In our DC isolators a spring throws the contacts over, however slowly the knob is turned. The knob turns a cam, the contacts hang on a wheel, and the spring couples the two.

On the common axis, measure from the cam disc's face. The wheel's disc is 14.8 mm away, and its sleeve, 17.5 mm in diameter, fills the middle. Lugs on the wheel leave a free radius of 12.5 mm. Each part has a dog 5 mm wide running along the axis, the cam's at radius 13.5 to 16.5 mm and the wheel's at 17 to 20 mm. At rest the dogs are in line.

The wheel is released when the cam is 72° ahead, in either direction; at worst the cam gets 81° ahead. Dry contacts drag with 0.8 N m. Aim for 1.2 N m at release and about 0.4 N m at rest, to keep the dogs in line. Two isolators per inverter make 40,000 springs a year.

One spring has to work both ways. Its two legs lie 5 mm apart and pinch both dogs. Whichever way the cam turns, it pushes one leg away while the wheel holds the other, and the coil winds up.

Five coils of 2.1 mm wire on a mean diameter of 21 mm give 206,000 × 2.1⁴ / (64 × 21 × 5) = 596 N mm per radian, or 10.4 per degree. Fitted with 42° of preload, the spring holds 0.44 N m at rest and 10.4 × 114 = 1.19 N m at release. The wire then sees 32 × 1,190 / (π × 2.1³) = 1,310 MPa. That is high, so its life must be tested.

Winding makes the coil smaller. At 81° its inside shrinks from 18.9 to about 18 mm and still clears the 17.5 mm sleeve. A pitch of 2.4 mm keeps the coils 0.3 mm apart, so they do not rub, and the spring is 14.1 mm long in 14.8 mm of room.

It is coiled from spring steel wire, legs included, on a wire former. The program draws it as fitted. Free, its legs must stand 42° past each other, which leaves 5 − 42/360 = 4.88 coils on a mean diameter of 21 × 5 / 4.88 = 21.5 mm. Coiled as drawn, it would have no preload, and its 10.4 × 72 = 749 N mm at release would not overcome the 0.8 N m of dry contacts.

CAD program (build123d, mm):

```python
"""Drive spring, drawn as fitted. Its legs pinch the dogs of cam and wheel, so that it is wound up whichever way the knob turns.

Free, the legs stand 42 degrees past each other. z = 0 is the middle of the wire at the cam's end, 1.25 from the cam disc's face;
z points to the wheel, and the dogs at rest lie on the x axis.
"""

from build123d import *

REAR = (0, 1, 0)
RIGHT = (1, 0, 0)
SIDES = (-1, 1)
EAR_R = 20
DOG_W = 5
DRIVE_R = 10.5
DRIVE_WIRE = 2.1
DRIVE_COILS = 5
DRIVE_PITCH = 2.4
DRIVE_KNEE = (DOG_W + DRIVE_WIRE) / 2


def circles(diameter, spots=((0, 0),), on=Plane.XY):
    with BuildSketch(on) as sketch:
        with Locations(*spots):
            Circle(diameter / 2)
    return sketch.sketch


with BuildLine() as path:
    coil = Helix(DRIVE_PITCH, DRIVE_COILS * DRIVE_PITCH, DRIVE_R)
    for end, side in enumerate(SIDES):
        way = side * Vector(REAR)
        knee = TangentArc(coil @ end, coil @ end + (way + RIGHT) * DRIVE_KNEE, tangent=way)
        Line(knee @ 1, knee @ 1 + (EAR_R - DRIVE_R - DRIVE_KNEE, 0, 0))
with BuildPart() as spring:
    sweep(circles(DRIVE_WIRE, on=Plane(path.wire() @ 0, z_dir=path.wire() % 0)), path.wire())

result = spring.part
```
